Above the chamber of a wet blasting cabinet we need a level partition that keeps spray out of the control space. Measure x from the cabinet's middle and y back from its front, in mm. The side walls stand at x ±444, rough inside by a millimetre or two; the back wall is at y 854. In front, the window wall is at y 237 at the partition's underside and leans back 31° from upright. Ledges 20 wide along both side walls carry it.

It holds two 1 kg lamps (M5 at x ±257, y 369, 431, 549, 611), a slurry pipe (M8 at 135 and 215, y 775), a terminal rail (M4 at 160 and 360, y 510) and a valve (M4 at 191 and 225, y 345). An M12 nozzle stud passes at (80, 340), M16 cable glands at (375, 400) and (335, 720), and a G1/2 air stem at (100, 715). We build 200 a year.

The partition must fit between rough walls and stay tight, so I don't try to make it touch them. It is a flat slab 882 wide, which leaves 3 mm at each side for resin paste and still bears 17 mm on each ledge. The front edge is bevelled at 31° and keeps the same 3 mm to the leaning wall; the rear edge butts on the back wall.

I lay it in epoxy with glass mat, 6 mm thick, on a flat open mould. It doesn't rust in the spray, bonds to the paste, and at 200 a year needs no costly tool. There are no ribs or rims, so water has nothing to collect behind. The mould leaves only one face smooth: that one goes up, where most of the washers and both glands seal. The underside is rough, so I sand it flat round the four M4 holes, whose sealing washers sit below, and round the two gland holes for their nuts.

All 18 holes are drilled through one template: 4.5 for M4, 5.5 for M5, 9 for the pipe's studs, 12.5 for the nozzle, 16.5 for the glands and 21.5 for the air stem. Each is close enough for a sealing washer, or the gland's own flange, to cover.

The model, in CadQuery:

```python
"""Ceiling."""

import math
import cadquery as cq


def cos(a):
    return math.cos(math.radians(a))


def tan(a):
    return math.tan(math.radians(a))


WIDTH = 900
DEPTH = 860
WALL = 6  # laminate of the cabinet's body and of this ceiling
SLOPE_Z = 1280  # where the window slope begins
PANEL_Y, PANEL_Z = 240, 1680  # where it meets the control panel
SLOPE = math.degrees(math.atan2(PANEL_Y, PANEL_Z - SLOPE_Z))
BOND_GAP = 3  # from the ceiling to the rough side walls and window wall, filled with resin paste
CEILING_Z = 1664  # underside of the chamber's ceiling
ELBOW_X = 208
WASH_X = 80
WASH_Y = 340
WIPER_SOLENOID_AT = (ELBOW_X, 345)  # (x, y) on the ceiling
SMALL_VALVE_HOLES = 34
PIPE_Y = 775
HANGER_X = (135, 215)
FEED_X, FEED_Y = 100, 715  # blast air through the ceiling
LAMP_Y = (400, 580)
LAMP_CLAMPS = 514
LAMP_HOLES = 62
RAIL_SCREWS = 200
JUNCTION_X, JUNCTION_Y = 260, 510  # the terminal rail on the ceiling gathers the 24 V cables
CEILING_GLANDS = [(375, 400), (335, 720)]  # lamps, door switch
CLEAR = {4: 4.5, 5: 5.5, 6: 6.6, 8: 9, 10: 11}


def grid(across, along):
    """Four holes on a rectangle."""
    return [(x * across / 2, y * along / 2) for x in (-1, 1) for y in (-1, 1)]


LAMP_SCREWS = [(x, lamp + y) for lamp in LAMP_Y for x, y in grid(LAMP_CLAMPS, LAMP_HOLES)]
JUNCTION_SCREWS = [(JUNCTION_X + side * RAIL_SCREWS / 2, JUNCTION_Y) for side in (-1, 1)]
WIPER_SOLENOID_SEATS = [(WIPER_SOLENOID_AT[0] + side * SMALL_VALVE_HOLES / 2, WIPER_SOLENOID_AT[1]) for side in (-1, 1)]
CEILING_HOLES = [
    (CLEAR[4], JUNCTION_SCREWS + WIPER_SOLENOID_SEATS),
    (CLEAR[5], LAMP_SCREWS),
    (CLEAR[8], [(x, PIPE_Y) for x in HANGER_X]),
    (12.5, [(WASH_X, WASH_Y)]),
    (16.5, CEILING_GLANDS),
    (21.5, [(FEED_X, FEED_Y)]),
]


def ceiling_form(gap):
    """A slab that keeps that gap to the shell's sides and slope."""
    bottom, top = [
        (CEILING_Z + z - SLOPE_Z) * tan(SLOPE) + (WALL + gap) / cos(SLOPE) for z in (0, WALL)
    ]
    return (
        cq.Workplane("YZ")
        .polyline([(bottom, 0), (DEPTH - WALL, 0), (DEPTH - WALL, WALL), (top, WALL)])
        .close()
        .extrude(WIDTH / 2 - (WALL + gap), both=True)
    )


ceiling = ceiling_form(BOND_GAP)
for diameter, places in CEILING_HOLES:
    ceiling = (
        ceiling.copyWorkplane(cq.Workplane("XY", origin=(0, 0, WALL)))
        .pushPoints(places)
        .hole(diameter)
    )

result = ceiling
```
